- End buffer for the table of a linear slide; two work side by side.
- Datum: the end plate's face, z = 0, on the buffer's axis.
- Seat in the plate: blind, 15.9 across and 5 deep, with a groove 16.8 across over the last 2.5. Nothing can be reached from behind.
- The table must first touch at z = 6. Its striking pad covers only the part of the buffer that lies more than 2 above the axis.
- A guide block's rubber seal follows 4.75 behind the pad and must never touch the buffer.
- A stalled motor presses with 1,130 N on each buffer.
- Grease and light dust, 10 to 40 °C.
- 6,000 a year.

A buffer that must give under load and also hold itself in a blind hole is best moulded in one piece. I use TPU of 95 Shore A, injection moulded.

The body is 16 across and stands out 6, with half a degree of draft and a 1 mm radius at the tip. Behind it a 5 long plug ends in a barb of 16.6. That is 0.35 a side larger than the seat, and it springs out into the groove. The barb's end is tapered to lead it in.

A 6.5 core runs 6 deep from the plug's end. It lets the barb squeeze inward on its way in. It also leaves a wall of 4.75 and a solid nose of 5, so the moulding cools evenly.

I expect about 2 mm of squeeze at 1,130 N, against 4.75 of room. That figure is an estimate and has to be tested.

The part in CadQuery (millimetres):

```python
"""Short bumper."""

import cadquery as cq

LEAD_IN = 0.5  # the barb's end is so much smaller than the seat, a side
BUMPER_D = 16
BUMPER_R = 1
BUMPER_DRAFT = 0.5
SHORT_BUMPER = 6
BUMPER_SEAT_D, BUMPER_SEAT = 15.9, 5
BARB_D, BARB_L, BARB_LAND = 16.6, 2.3, 0.4
BUMPER_CORE_D = 6.5
SHORT_CORE = 6
INNER_DRAFT = 1.5


def bumper_blank(length, core_depth):
    """A polyurethane buffer along Z. Its plug lies under z = 0, is cored from there, and ends in a barb that snaps into the plate."""
    head = (
        cq.Workplane("XY")
        .circle(BUMPER_D / 2)
        .extrude(length, taper=BUMPER_DRAFT)
        .faces(">Z")
        .edges()
        .fillet(BUMPER_R)
    )
    plug = cq.Workplane("XY").circle(BUMPER_D / 2).extrude(BARB_L - BUMPER_SEAT)
    land = (
        cq.Workplane("XY", origin=(0, 0, BARB_L - BUMPER_SEAT))
        .circle(BARB_D / 2)
        .extrude(-BARB_LAND)
    )
    barb = cq.Workplane(
        obj=cq.Solid.makeCone(
            BUMPER_SEAT_D / 2 - LEAD_IN,
            BARB_D / 2,
            BARB_L - BARB_LAND,
            pnt=cq.Vector(0, 0, -BUMPER_SEAT),
        )
    )
    core = (
        cq.Workplane("XY", origin=(0, 0, -BUMPER_SEAT))
        .circle(BUMPER_CORE_D / 2)
        .extrude(core_depth, taper=INNER_DRAFT)
    )
    return head.union(plug).union(land).union(barb).cut(core)


result = bumper_blank(SHORT_BUMPER, SHORT_CORE)
```
